The front body of an RJ45 jack guides the plug (IEC 60603-7, cavity 11.9 x 6.82 mm, contact wall at z 10.8), clips into a 14.7 x 19.3 mm panel opening with a 1.6 mm rim, and carries the rest. With x back from the plug face, z up from a plane 0.1 mm above the nose's underside (the outer face of the block's cap) and y from the centre, its neighbours are a 0.8 mm board with its top at z 14.3, 11.7 mm wide to x 12.95, then 14.1 mm to x 29.7, with terminals punched upward at y ±5.4, x 16.3 to 27.6; contact springs reaching x 1.25 and z 14.85, on a carrier whose edges rest at z 11.85; and a rear block, 14.7 mm between its walls but 15.4 mm from their front ends at x 10 to x 10.6, with side windows at x 11.6 to 12.8, z 11.1 to 14.6, and rear sockets at y ±5.7 to 7.2, z 14.2 to 16.6. Plugs pull 75 N forward, the block 50 N rearward; one million a year, V-0.

PC-ABS V0 is tough enough for a moulded latch, and moulding along the plug's axis forms the cavity and the board's pocket from opposite ends. Slides add the latch's top and the side barbs.

The latch must dip 1.2 mm to pass the panel's edge. With 10.7 mm from hooks to root and 1.2 mm of thickness it strains by about 1.9%. A fixed lug 1.4 mm high holds the other edge, and 1.8 mm between catches and collar takes the rim.

The plug's latch catches 2.4 mm behind the face, on both sides of a 4.06 mm slot. Two floor blocks stop the plug at 8.7 mm.

Punching pushes the board upward, so a rib and a rail bear it on either side of each terminal row, on lands without draft. The rails run on as tenons into the block's sockets. Barbs 0.5 mm high fill the side windows: 50 N over both is about 21 MPa.

The model, in CadQuery:

```python
"""Housing."""

import cadquery as cq
from math import hypot, radians, sin, sqrt, tan

LENGTH, WIDTH, HEIGHT = 31.0, 17.0, 19.0
DRAFT = 0.5
PLAY = 0.1
EDGE = 0.3
SIDES = (1, -1)
NOSE_L, NOSE_W, NOSE_H, CATCH_X = 10.0, 14.5, 16.15, 8.2
NOSE_Z = -0.1
LUG_W, LUG_H, LUG_L, LUG_LAND = 11.0, 1.4, 2.5, 0.9
LATCH_W, LATCH_TIP, LATCH_ROOT, LATCH_KNEE, LATCH_FOOT = 12.0, 5.1, 18.9, 19.3, 22.0
LATCH_Z, LATCH_T, LATCH_RISE, HOOK_H = 19.5, 1.2, 2, 0.9
UNDER_RISE, TIP_T = 1, 0.3  # the ramp starts low enough to swing in under the panel's edge
RECESS, RELIEF_W = 0.2, 12.4
RECESS_W, DIMPLE = (3.9, 6.0), (6.8, 1.6)
PLUG_W, PLUG_H, PLUG_CEILING = 11.9, 6.82, 10.8
KEY_W, KEY_H, TAB_W, TAB_H = 6.3, 8.43, 4.06, 1.35
PLUG_CATCH = 2.4
PLUG_STOP = 8.7
STOP_H = 1.2
PLUG_DEPTH = 11.0
PLUG_FLOOR, KEY_Z = PLUG_CEILING - PLUG_H, PLUG_CEILING - KEY_H
COLLAR_X, DECK_Z, SCALLOP_R, SCALLOP_Z = 12.8, 8.7, 3.5, 5.9
BEVEL_W, BEVEL_H, BEVEL_R = 1.1, 2.1, 4
PLATE_Z, PLATE_T, HUMP_X = 17.5, 1.3, (26.0, 27.6)
FLANGE_W, FLANGE_T, FLANGE_GAP = 15.2, 0.5, (12.2, 14.5)
PLATE_W, PLATE_END = NOSE_W, 29.7
SNAP_X = 11.7
SNAP_Z = (11.2, 14.5)
BARB = 0.5
FRONT_WALL, LEDGE_Z, ROOF_Z, TENON_Z = 1.1, 11.8, 15.1, 16.5
RIB_Y, RIB_LAND, RAIL_Y, RAIL_LAND = (3.95, 5.2), (4.25, 4.75), (5.7, 7.2), (6.1, 7.2)
LIP_X, OPENING_W, OPENING_Z = 1.9, 10.1, 6.8
BOARD_Z = 13.5
BOARD_T = 0.8
BOARD_TOP = BOARD_Z + BOARD_T
SLOT_X = (16.3, 19.5, 24.4, 27.6)
IDC_FOOT = 2.7
UNDER = [(COLLAR_X, ROOF_Z), (LATCH_ROOT + 1, ROOF_Z + PLAY), (LATCH_ROOT + 2, PLATE_Z - PLATE_T - PLAY), (HUMP_X[0] + 0.5, PLATE_Z - PLATE_T),
         (HUMP_X[1] + 0.5, HEIGHT - PLATE_T - PLAY), (PLATE_END, HEIGHT - PLATE_T)]  # the plate's underside
BACK = [(HUMP_X[1], HEIGHT, 2), (HUMP_X[0], PLATE_Z, 2), (NOSE_L, PLATE_Z, 0.4)]  # top line of plate and block


def outline(plane, points):
    """A closed wire through the points; a third number rounds that corner."""
    corners = [cq.Vector(p[0], p[1], 0) for p in points]
    path = cq.Workplane(plane)
    for i, corner in enumerate(corners):
        r = points[i][2] if len(points[i]) > 2 else 0
        before = (corners[i - 1] - corner).normalized()
        after = (corners[(i + 1) % len(corners)] - corner).normalized()
        half = before.getAngle(after) / 2
        start = corner + before * (r / tan(half))
        path = path.lineTo(start.x, start.y) if i else path.moveTo(start.x, start.y)
        if r:
            middle = corner + (before + after).normalized() * (r / sin(half) - r)
            end = corner + after * (r / tan(half))
            path = path.threePointArc((middle.x, middle.y), (end.x, end.y))
    return path.close()


def rect(u0, u1, v0, v1, r=0):
    return [(u0, v0, r), (u1, v0, r), (u1, v1, r), (u0, v1, r)]


def band(width, v0, v1, r=0):
    return rect(-width / 2, width / 2, v0, v1, r)


def mirrored(half):
    return half + [(-p[0], *p[1:]) for p in reversed(half)]


def lean(depth, angle=DRAFT):
    return depth * tan(radians(angle))


def inset(points, distance):
    """The corners of a polygon after all its sides have moved inward."""
    sides = list(zip(points, points[1:] + points[:1]))
    if sum(a[0] * b[1] - b[0] * a[1] for a, b in sides) < 0:  # clockwise
        distance = -distance
    normals = []
    for a, b in sides:
        length = hypot(b[0] - a[0], b[1] - a[1])
        normals.append(((a[1] - b[1]) / length, (b[0] - a[0]) / length))
    moved = []
    for p, m, n in zip(points, normals[-1:] + normals[:-1], normals):
        k = distance / (1 + m[0] * n[0] + m[1] * n[1])
        moved.append((p[0] + k * (m[0] + n[0]), p[1] + k * (m[1] + n[1])))
    return moved


def prism(plane, points, depth, taper=0):
    """An outline extruded from the plane; a positive taper narrows it on the way and needs sharp corners."""
    if not taper:
        return outline(plane, points).extrude(depth)
    near = [p[:2] for p in points]
    far = inset(near, lean(abs(depth), taper))
    near = [plane.toWorldCoords((u, v, 0)) for u, v in near]
    far = [plane.toWorldCoords((u, v, depth)) for u, v in far]
    sides = [[a, b, d, c] for a, b, c, d in zip(near, near[1:] + near[:1], far, far[1:] + far[:1])]
    faces = [cq.Face.makeFromWires(cq.Wire.makePolygon(loop, close=True)) for loop in [near, far, *sides]]
    return cq.Workplane(obj=cq.Solid.makeSolid(cq.Shell.makeShell(faces)))


def along_x(x0, x1, yz, taper=0):
    return prism(cq.Plane.named("YZ", origin=(x0, 0, 0)), yz, x1 - x0, taper)


def along_y(y0, y1, xz):
    return prism(cq.Plane.named("XZ", origin=(0, y0, 0)), xz, y0 - y1)


def along_z(z0, z1, xy):
    return prism(cq.Plane.named("XY", origin=(0, 0, z0)), xy, z1 - z0)


def latch_top(x):
    return LATCH_Z - lean(x - CATCH_X, LATCH_RISE)


def latch_under(x):
    return latch_top(LATCH_ROOT) - LATCH_T + lean(LATCH_ROOT - x, UNDER_RISE)


def panel_latch():
    half, tip_z, peak = LATCH_W / 2, latch_under(LATCH_TIP), LATCH_Z + HOOK_H
    latch = along_y(-half, half, [(LATCH_TIP, tip_z), (LATCH_TIP, tip_z + TIP_T, 0.4), (CATCH_X - EDGE, peak, 0.4), (CATCH_X, peak), (CATCH_X, LATCH_Z),
                                  (LATCH_KNEE, latch_top(LATCH_KNEE), 4), (LATCH_FOOT, PLATE_Z), (LATCH_FOOT, NOSE_H),
                                  (LATCH_ROOT, NOSE_H), (LATCH_ROOT, latch_under(LATCH_ROOT), 0.4)])
    latch = latch.edges().filter(
        lambda e: abs(e.Center().y) > half - PLAY and e.Center().x > CATCH_X + 1 and e.Center().z > latch_under(e.Center().x) + EDGE
    ).chamfer(EDGE)
    latch = latch.intersect(along_z(NOSE_H, peak, [(LATCH_TIP, -half, 2), (LATCH_FOOT, -half), (LATCH_FOOT, half), (LATCH_TIP, half, 2)]))
    # a tapered recess, which also parts the ramp into two hooks
    floor = cq.Plane(origin=(CATCH_X, 0, LATCH_Z - RECESS), xDir=(0, 1, 0), normal=(lean(1, LATCH_RISE), 0, 1))
    return latch.cut(prism(floor, mirrored([(RECESS_W[0] / 2, CATCH_X - LATCH_TIP), (RECESS_W[1] / 2, CATCH_X - LATCH_FOOT)]), RECESS + HOOK_H + PLAY, -45))


def rear_cores():
    """What is cored out of the nose from behind: the room behind the catches, the board's pocket, the lane of the tails, the opening for the contacts."""
    flat_roof = along_z(0, BOARD_TOP, rect(0, LENGTH, -WIDTH, WIDTH))  # the board lies on it, so it has no draft
    return [along_x(COLLAR_X, PLUG_CATCH, band(PLUG_W, KEY_Z - TAB_H + PLAY / 2, KEY_Z + 0.2), DRAFT),
            along_x(FRONT_WALL, COLLAR_X, band(PLUG_W, LEDGE_Z, ROOF_Z), -DRAFT).intersect(flat_roof),
            along_x(COLLAR_X, FRONT_WALL, mirrored([(RIB_LAND[0], BOARD_Z), (RIB_LAND[0], BOARD_TOP), (RIB_Y[0], ROOF_Z)]), DRAFT),
            along_z(OPENING_Z, BOARD_Z, [(x, y) for y, x in mirrored([(OPENING_W / 2, FRONT_WALL), (OPENING_W / 2 + lean(COLLAR_X - FRONT_WALL, 3), COLLAR_X)])])]


def scalloped_collar():
    rise = sqrt(SCALLOP_R**2 - (NOSE_L - CATCH_X) ** 2)
    return (
        cq.Workplane("XZ")
        .moveTo(NOSE_L, -1)
        .lineTo(LENGTH, -1)
        .lineTo(LENGTH, HEIGHT)
        .lineTo(NOSE_L, HEIGHT)
        .lineTo(NOSE_L, SCALLOP_Z + rise)
        .threePointArc((CATCH_X + SCALLOP_R, SCALLOP_Z), (NOSE_L, SCALLOP_Z - rise))
        .close()
        .extrude(WIDTH / 2, both=True)
        .faces("|Y").edges().fillet(EDGE)
        .union(along_x(NOSE_L, COLLAR_X, band(NOSE_W, NOSE_Z, DECK_Z)))
        .intersect(along_x(NOSE_L, COLLAR_X, mirrored([(WIDTH / 2 - BEVEL_W, NOSE_Z), (WIDTH / 2, BEVEL_H, BEVEL_R), (WIDTH / 2, DECK_Z)])))
    )


slack, side = lean(CATCH_X), PLATE_W / 2

# a rib and a rail bear the board on both sides of each row of terminals; the rails end in tenons
housing = cq.Workplane()
for s in SIDES:
    for lands, roots, end in ((RIB_LAND, RIB_Y, SLOT_X[-1] + IDC_FOOT / 2), (RAIL_LAND, RAIL_Y, LENGTH - PLAY)):
        inner, outer = ([(s * land, BOARD_Z), (s * land, BOARD_TOP), (s * y, ROOF_Z), (s * y, HEIGHT)] for land, y in zip(lands, roots))
        housing = housing.union(along_x(COLLAR_X, end, inner + outer[::-1], DRAFT))
housing = housing.intersect(
    along_y(-side, side, [(NOSE_L, BOARD_TOP), (LENGTH, BOARD_TOP), (LENGTH, TENON_Z - 0.4), (LENGTH - 0.4, TENON_Z), (PLATE_END, TENON_Z), (PLATE_END, HEIGHT), *BACK])
)

# plate, flange, collar and nose; the flange has a gap and the nose a dimple on each side
nose_root = cq.Plane(origin=(NOSE_L, 0, 0), xDir=(0, -1, 0), normal=(-1, 0, 0))
housing = (
    housing
    .union(along_y(-side, side, [(NOSE_L, DECK_Z), (COLLAR_X, DECK_Z), *UNDER, (PLATE_END, HEIGHT), *BACK]))
    .union(along_y(-FLANGE_W / 2, FLANGE_W / 2, [(NOSE_L, DECK_Z), (NOSE_L + FLANGE_T, DECK_Z), (NOSE_L + FLANGE_T, PLATE_Z), BACK[-1]]))
    .union(scalloped_collar())
    .union(outline(nose_root, band(NOSE_W, NOSE_Z, NOSE_H, 0.4)).extrude(NOSE_L, taper=DRAFT))
    .faces("<X").edges().fillet(0.2)
)
for s in SIDES:
    housing = housing.cut(along_x(NOSE_L, NOSE_L + FLANGE_T, rect(s * side, s * WIDTH, *FLANGE_GAP)))
    # barb for the block, near the line of a pull on the cable
    housing = housing.union(along_z(*SNAP_Z, [(SNAP_X, s * side), (SNAP_X, s * (side + BARB)), (SNAP_X + 0.2, s * (side + BARB)), (COLLAR_X, s * side)]))
    housing = housing.cut(cq.Workplane(origin=(DIMPLE[0], s * (NOSE_W / 2 + 0.85), DIMPLE[1])).sphere(1))

# panel latch over its relief, and the fixed lug
lug = (
    cq.Workplane("XY", origin=(CATCH_X - LUG_L / 2, 0, PLAY))
    .rect(LUG_L, LUG_W)
    .workplane(offset=NOSE_Z - LUG_H - PLAY)
    .center((LUG_L - LUG_LAND) / 2, 0)
    .rect(LUG_LAND, LUG_W - 2 * LUG_H)
    .loft(ruled=True)
)
housing = (
    housing
    .cut(along_x(NOSE_L, LATCH_ROOT, band(RELIEF_W, NOSE_H, HEIGHT), DRAFT))
    .union(panel_latch())
    .union(lug)
)

# rooms behind the face, the rear wall's window, and the lip that shields the contacts' loops
for core in rear_cores():
    housing = housing.cut(core)
housing = (
    housing
    .cut(along_x(COLLAR_X, PLUG_DEPTH, band(KEY_W, KEY_Z, PLUG_FLOOR)))
    .union(along_y(-PLUG_W / 2, PLUG_W / 2, [(FRONT_WALL, PLUG_CEILING), (LIP_X, PLUG_CEILING), (LIP_X, PLUG_CEILING + 0.2), (FRONT_WALL, LEDGE_Z - PLAY)]))
)

# plug cavity with its two stops, and the stepped keyway
housing = (
    housing
    .cut(along_x(0, PLUG_STOP, band(PLUG_W + 2 * slack, PLUG_FLOOR - slack, PLUG_CEILING + slack), DRAFT))
    .cut(along_x(0, PLUG_DEPTH, band(PLUG_W + 2 * slack, PLUG_FLOOR + STOP_H, PLUG_CEILING + slack), DRAFT))
    .cut(along_x(0, PLUG_DEPTH, band(KEY_W + 2 * slack, KEY_Z, PLUG_CEILING), DRAFT))
    .cut(along_x(0, PLUG_CATCH, band(TAB_W, KEY_Z - TAB_H, PLUG_FLOOR)))
)

result = housing
```
